Each driven wheel of a small robot has a shaft in two ball bearings, and each bearing needs a housing on the base plate. Four a robot, 400 a year.
- Datum: shaft axis, at the bearing's face that looks toward the other bearing.
- Bearing: 26 mm outside, 10 mm bore, 8 mm wide. Its outer ring must slide in by hand, and must be stopped from moving away from the other bearing.
- A 14 mm collar on the shaft turns in the opening behind the bearing.
- A pulley turns 15 mm from the datum face.
- The 3 mm base plate's top is 20 mm below the axis. It has 4.5 mm holes 12 mm either side of the axis for M4 x 10 screws from below, and a hole or a slot along the shaft for a 3 mm dowel between them. All three lie 7 mm behind the datum face.
- Radial load: 300 N, with belt tension.

Strength hardly matters: 300 N on a 26 x 8 mm seat is 1.4 MPa. What counts is a true bore at the right height, so the block is milled from aluminium 6061-T6, with the outside and the bores cut in one clamping.

The seat is 26.01 mm and 8 mm deep, with a 0.5 mm lead-in. Behind it the bore narrows to 22 mm. That leaves a 2 mm shoulder for the outer ring and 4 mm round the collar. At 14 mm thick, the block stays 1 mm off the pulley.

It is 36 mm wide with a round top, 5 mm of wall round the seat. The screws come up from below, right under the bearing, so their depth is limited. The threads run 8.2 mm for 7 mm of screw, and the drilled holes still leave about 1.7 mm to the seat. A pressed dowel, in a hole 4.2 mm deep, sets the block's place across the shaft.

CAD program (FreeCAD, mm):

```python
"""Bearing block. The bearing goes in at z = 0; the foot is toward -y."""

import math
import FreeCAD as App
import Part
from FreeCAD import Vector

SIDES = (-1, 1)
DRILL_POINT = math.tan(math.radians(31))  # height of a 118 degree point for each mm of radius
CHASSIS_T = 3
CHASSIS_Z = 27
FLOOR_Z = CHASSIS_Z + CHASSIS_T
WHEEL_D = 100
AXLE_Z = WHEEL_D / 2
BEARING_W = 8
BEARING_SEAT = 26.01
BLOCK_W, BLOCK_T, BLOCK_BORE, BLOCK_SCREW, BLOCK_THREAD, BLOCK_CORE, BLOCK_DRILL = 36, 14, 22, 12, 8.2, 3.3, 9.5
DOWEL_SEAT = 2.98
DOWEL_DRILL = 4.2
LEAD_IN, BREAK = 0.5, 0.3  # chamfers

UP = Vector(0, 0, 1)
INWARD = Vector(0, 1, 0)

foot = FLOOR_Z - AXLE_Z
right, left = Vector(BLOCK_W / 2, 0, 0), Vector(-BLOCK_W / 2, 0, 0)
arch = Part.Arc(right, Vector(0, BLOCK_W / 2, 0), left).toShape()
sides = Part.makePolygon([left, Vector(-BLOCK_W / 2, foot, 0), Vector(BLOCK_W / 2, foot, 0), right])
block = Part.Face(Part.Wire([arch] + sides.Edges)).extrude(Vector(0, 0, -BLOCK_T))

block = block.cut(Part.makeCylinder(BLOCK_BORE / 2, BLOCK_T + 2, Vector(0, 0, -BLOCK_T - 1), UP))
block = block.cut(Part.makeCylinder(BEARING_SEAT / 2, BEARING_W, Vector(0, 0, -BEARING_W), UP))
block = block.cut(Part.makeCone(BEARING_SEAT / 2, BEARING_SEAT / 2 + LEAD_IN, LEAD_IN, Vector(0, 0, -LEAD_IN), UP))

for side in SIDES:  # M4
    at = Vector(side * BLOCK_SCREW, foot, -BLOCK_T / 2)
    block = block.cut(Part.makeCylinder(4 / 2, BLOCK_THREAD, at, INWARD))
    block = block.cut(Part.makeCylinder(BLOCK_CORE / 2, BLOCK_DRILL, at, INWARD))
    tip = at + INWARD * BLOCK_DRILL
    block = block.cut(Part.makeCone(BLOCK_CORE / 2, 0, BLOCK_CORE / 2 * DRILL_POINT, tip, INWARD))

# dowel
at = Vector(0, foot, -BLOCK_T / 2)
block = block.cut(Part.makeCylinder(DOWEL_SEAT / 2, DOWEL_DRILL, at, INWARD))
block = block.cut(Part.makeCone(DOWEL_SEAT / 2 + BREAK, DOWEL_SEAT / 2, BREAK, at, INWARD))
tip = at + INWARD * DOWEL_DRILL
block = block.cut(Part.makeCone(DOWEL_SEAT / 2, 0, DOWEL_SEAT / 2 * DRILL_POINT, tip, INWARD))

result = block.removeSplitter()
Part.show(result)
```
